A lift motor's three phases pass from its pod through a side rail into the hull of an ROV. This part lines that way, and lines up the three PVC pieces while they are cemented together.

- From the pod's room to the hull's bore the way is 20 mm long: 3 mm of pod wall, 9.4 mm of rail, and the hull's wall. It must not stand into the hull's bore.
- The holes are drilled 7.1 mm.
- Three bare pins, 1 mm thick and 11 mm long, cross it on a circle of 1.8 mm diameter, set in epoxy. A 3 mm cable meets them at the hull's end.
- If the pod floods, 15 bar pushes on the filling, and no water may reach the hull.

The vehicle has two, which makes 200 a year.

A plain tube does all of this, so it is sawn from PVC tube of 7 mm outside and 5 mm inside. PVC takes the same solvent cement as the pieces round it, which closes the way past its outside.

The 7 mm outside leaves 0.05 mm all round for cement in the 7.1 mm holes, close enough to locate pod, rail and hull on one line.

Inside, the 5 mm bore takes the 3 mm cable and leaves 1.1 mm of epoxy between each pin and the wall. If the pod floods, 15 bar pushes the filling with 1.5 x π/4 x 5² = 29 N. Spread over the bore's 298 mm², that is 0.1 MPa of shear.

The length is 19 mm, so on its axis it ends 1 mm short of the hull's bore, and it spans all three pieces. Its line passes 10 mm beside the hull's axis, so the bore slants across its end: the nearest edge is 0.4 mm short, and still doesn't stand into the bore.

The part in build123d (millimetres):

```python
"""Rail ferrule."""

from build123d import *

FERRULE_D, FERRULE_ID = 7, 5  # PVC tube cemented across each joint that a lead passes: it locates the pieces, seals the way, and the lead is potted in it
RAIL_FERRULE_L = 19


def section(*points, plane=Plane.XZ):
    """A closed outline through (radius, height) points, to revolve."""
    with BuildSketch(plane) as sketch:
        Polygon(*points, align=None)
    return sketch.sketch


def band(d0, d1, z0, z1):
    """The section of a ring between two diameters and two heights."""
    return section((d0 / 2, z0), (d1 / 2, z0), (d1 / 2, z1), (d0 / 2, z1))


length = RAIL_FERRULE_L

with BuildPart() as tube:
    revolve(band(FERRULE_ID, FERRULE_D, 0, length), Axis.Z)

result = tube.part
```
